- The side wall round an exoskeleton's left hip drive, between the thigh frame and an outer cover.
- Datum: the hip axis, on the frame's outer face. The frame is a 57 mm radius round the axis, running on 114 mm wide to 184 mm down the thigh, with 22 mm corners.
- The cover begins 29 mm out from that face. Its locating lip, 2.8 mm inside the frame's outline, reaches 2 mm back into this wall and is cut away round the screws.
- Four M3 screws, 46 mm down and 48 mm to each side, and 137 mm down and 49 mm to each side, pass from cover to frame.
- Inside: a gear flange of 106 mm diameter on the axis, and a circuit board 84 mm wide from 134 to 178 mm down.
- A cable gland, M16, enters from behind, 116 mm down and 13 mm out.
- A 6 mm cable leaves at the lower end, 19 mm out, through an oval grommet for a 56 × 12 mm slot. It shifts sideways as the thigh's length is set, and 120 mm of slack is drawn in here between the longest and the shortest setting.
- Indoors, drips. 100 a year.

This wall carries no leg load; it closes the drive and guides two cables. PA12 from powder printing suits 100 a year, and the side openings need no mould slides.

The outline repeats the frame's, so frame, band and cover are flush. A 2.5 mm wall leaves 1.5 mm to the gear flange, and 0.3 mm to the cover's lip, the tightest place.

Four posts, 9 mm wide, grow inward from the wall round the M3 screws. They run the full 29 mm height, so the screws clamp cover, posts and frame in one stack and don't bend the thin wall. The lower posts end 2.5 mm from the circuit board.

The gland's hole is 16.5 mm, in the rear wall, which keeps the harness out of sight from the front. The 56 × 12 mm slot lies in the end wall, which faces down when the wearer stands, so drips don't collect at it.

The part in FreeCAD (millimetres):

```python
"""Left hip band, drawn as the right one and mirrored at the end. x runs down the thigh from the hip axis, z outward from the frame's inner face: the brief's datum is at z = 15. On the finished part the rear is +y."""

import math
import FreeCAD as App
import Part
from FreeCAD import Vector

FRAME_R, FRAME_LENGTH, FRAME_CORNER, FRAME_TOP = 57, 184, 22, 15
WALL, POST_D = 2.5, 9
HIP_BAND_TOP = 44
COVER_SCREW_Z, COVER_BOSS = 51, 3
HARNESS_ENTRY = (116, 28)
LINK_WAY = (56, 12, 34)
GLAND_HOLE = 16.5
CLEAR = {2.5: 2.9, 3: 3.4, 4: 4.5, 5: 5.5, 6: 6.6, 8: 9}
both = lambda *points: [(x, s * y) for x, y in points for s in (1, -1)]
COVER_SCREWS = both((46, 48), (137, 49))


def slab(x0, x1, y0, y1, z0, z1, r=0):
    """A block between these planes, with upright corners of radius r."""
    block = Part.makeBox(x1 - x0, y1 - y0, z1 - z0, Vector(x0, y0, z0))
    if r:
        upright = [e for e in block.Edges if e.BoundBox.ZLength > (z1 - z0) / 2]
        block = block.makeFillet(r, upright)
    return block


def thigh_outline(z=0, inset=0):
    r, end, corner = FRAME_R - inset, FRAME_LENGTH - inset, FRAME_CORNER - inset
    k = corner * (1 - math.sqrt(0.5))  # from the square corner to the middle of its arc, along x and y
    edges = [
        Part.Arc(Vector(0, r, z), Vector(-r, 0, z), Vector(0, -r, z)),
        Part.LineSegment(Vector(0, -r, z), Vector(end - corner, -r, z)),
        Part.Arc(Vector(end - corner, -r, z), Vector(end - k, -r + k, z), Vector(end, -r + corner, z)),
        Part.LineSegment(Vector(end, -r + corner, z), Vector(end, r - corner, z)),
        Part.Arc(Vector(end, r - corner, z), Vector(end - k, r - k, z), Vector(end - corner, r, z)),
        Part.LineSegment(Vector(end - corner, r, z), Vector(0, r, z)),
    ]
    return Part.Face(Part.Wire([e.toShape() for e in edges]))


def cover_posts(z0, z1):
    return [
        slab(x - POST_D / 2, x + POST_D / 2, *sorted((y - math.copysign(POST_D / 2, y), math.copysign(FRAME_R - 1, y))), z0, z1, 2)
        for x, y in COVER_SCREWS
    ]


def band_wall(height, entry, entry_d):
    posts = min(height, COVER_SCREW_Z - COVER_BOSS)
    up = Vector(0, 0, height - FRAME_TOP)
    wall = thigh_outline(FRAME_TOP).extrude(up)
    wall = wall.cut(thigh_outline(FRAME_TOP, WALL).extrude(up))
    wall = wall.multiFuse(cover_posts(FRAME_TOP, posts)).removeSplitter()
    for x, y in COVER_SCREWS:
        wall = wall.cut(Part.makeCylinder(CLEAR[3] / 2, posts - FRAME_TOP, Vector(x, y, FRAME_TOP)))
    x, z = entry
    return wall.cut(Part.makeCylinder(entry_d / 2, WALL, Vector(x, -FRAME_R, z), Vector(0, 1, 0)))


def make_right_hip_band():
    band = band_wall(HIP_BAND_TOP, HARNESS_ENTRY, GLAND_HOLE)
    # the 6 mm cable's slack is drawn in here; this wall faces down
    length, width, z = LINK_WAY
    x, r = FRAME_LENGTH - WALL, width / 2
    y = length / 2 - r
    slot = Part.Wire([e.toShape() for e in (
        Part.LineSegment(Vector(x, -y, z - r), Vector(x, y, z - r)),
        Part.Arc(Vector(x, y, z - r), Vector(x, y + r, z), Vector(x, y, z + r)),
        Part.LineSegment(Vector(x, y, z + r), Vector(x, -y, z + r)),
        Part.Arc(Vector(x, -y, z + r), Vector(x, -y - r, z), Vector(x, -y, z - r)),
    )])
    return band.cut(Part.Face(slot).extrude(Vector(WALL, 0, 0)))


part = make_right_hip_band()

result = part.mirror(Vector(0, 0, 0), Vector(0, 1, 0))
Part.show(result)
```
